Top plate of a tracked teaching robot, used indoors. Positions are x to the left and y to the rear, in mm.

- Carries 20 N anywhere, and a tilting moment of 1.1 N m from the arm's servo.
- Rests on four brackets, with M4 bolts at (±56, -35) and (±56, 42).
- The servo hangs through it: case 40.4 x 20 centred on (0, -40), M3 screws at (±24.75, -40 ±5).
- M3 board posts at (-54.0, -16.5), (-2.0, -11.4), (-2.0, 16.6) and (-52.8, 31.8).
- Cell holders: M3 screws at (46.5, 15.5 ±9.8) and (9, 61.5 ±9.8).
- A 2.5 mm wide cable tie passes at (-61, 77) and (-40, 77).
- A servo plug, 7.8 x 2.5, must pass at (15, -12), and so must the track motors' four wires, each 2 mm thick.
- The tracks begin at x = ±82.5.
- Students look through it at the wiring, and screw their own M3 parts along its edges.
- 3,000 a year.

Students must see through the plate, so it is clear acrylic. At 3,000 a year with some forty openings, laser cutting makes the whole outline in one pass without a tool.

The sheet is 5 mm. The servo's 1.1 N m bends it most at y = -35, where window and holes leave 74 mm of width: 1,100 / 307 mm³ = 3.6 MPa. With the 20 N on a front corner as well, 33 mm ahead of that line, one side of the window takes nearly all of it, besides half of the servo's moment: (550 + 660) / 154 mm³ = 7.9 MPa. Thinner sheet would carry that too, but stiffness falls with the cube of thickness, and the arm would rock.

At 132 x 150 the plate stays 16.5 mm clear of each track. The window is 41.8 x 20.6, which leaves the servo 0.7 mm at each end and 0.3 mm at each side. M3 holes are 3.7 mm and the four bracket holes 4.5 mm. The 9 mm cable hole passes the plug, whose diagonal is 8.2 mm, and then the motors' four wires: two by two beside the plug's lead, which is 3.6 x 1.2, they take 4 x 5.2 mm, a diagonal of 6.6 mm. Rows of three holes at 5.8 mm pitch in the middle of every edge, and one hole in each corner, serve the tie and, where boards and cell holders leave them open, the students' parts.

The part in CadQuery (millimetres):

```python
"""Deck."""

import cadquery as cq

M4_CLEAR = 4.5
DECK_W = 132
DECK_FRONT = -68
DECK_REAR = 82
DECK_T = 5
CORNER_IN = 5
DECK_HOLE, TRIPLE_PITCH = 3.7, 5.8  # the least hole and web for the laser
SPARE_HOLES = [(49, -11), (-47, 7)]
CABLE_HOLE, CABLE_HOLE_D = (15, -12), 9
SIDE_X = 71
PLATE_CORNER = 1.5
ANGLE_YS = (-35, 42)
ANGLE_HOLE = 15
OUTPUT_OFF = 10.1
EAR_PITCH = 49.5
EAR_SPREAD = 10
WINDOW, WINDOW_CORNER = (41.8, 20.6), 0.8
EAR_HOLES = [(-OUTPUT_OFF + i * EAR_PITCH / 2, j * EAR_SPREAD / 2) for i in (-1, 1) for j in (-1, 1)]
BASE_X, BASE_Y = OUTPUT_OFF, -40
BOARD_X = -68
BOARD_Y = -19
UNO_HOLES = [(13.97, 2.54), (66.04, 7.62), (66.04, 35.56), (15.24, 50.8)]
CELL_PITCH = 19.6
HOLDERS = [(46.5, 15.5), (9, 61.5)]
SWITCH_BODY = (19, 12.7, 12.5)
TIE_X, TIE_Y = SWITCH_BODY[0] / 2 + 1, DECK_REAR - CORNER_IN
SWITCH_X = TIE_X + CORNER_IN - DECK_W / 2


def row(count, pitch):
    return [(k - (count - 1) / 2) * pitch for k in range(count)]


x, front, rear = DECK_W / 2 - CORNER_IN, DECK_FRONT + CORNER_IN, DECK_REAR - CORNER_IN
middle = (DECK_FRONT + DECK_REAR) / 2

window = (
    cq.Workplane("XY")
    .center(BASE_X - OUTPUT_OFF, BASE_Y)
    .rect(*WINDOW)
    .extrude(DECK_T)
    .edges("|Z")
    .fillet(WINDOW_CORNER)
)

deck = (
    cq.Workplane("XY")
    .center(0, middle)
    .rect(DECK_W, DECK_REAR - DECK_FRONT)
    .extrude(DECK_T)
    .edges("|Z")
    .fillet(PLATE_CORNER)
    .cut(window)
    .faces(">Z")
    .workplane(origin=(0, 0, DECK_T))
    .pushPoints([(side * (SIDE_X - ANGLE_HOLE), y) for side in (1, -1) for y in ANGLE_YS])
    .hole(M4_CLEAR)
    .pushPoints([CABLE_HOLE])
    .hole(CABLE_HOLE_D)
    .pushPoints([
        *[(side * x, y) for side in (1, -1) for y in (front, rear)],
        *[(k, y) for k in row(3, TRIPLE_PITCH) for y in (front, rear)],
        *[(side * x, middle + k) for k in row(3, TRIPLE_PITCH) for side in (1, -1)],
        *[(BASE_X + u, BASE_Y + v) for u, v in EAR_HOLES],
        *[(BOARD_X + u, BOARD_Y + v) for u, v in UNO_HOLES],
        *[(u, v + k) for u, v in HOLDERS for k in row(2, CELL_PITCH)],
        (SWITCH_X + TIE_X, TIE_Y),
        *SPARE_HOLES,
    ])
    .hole(DECK_HOLE)
)

result = deck
```
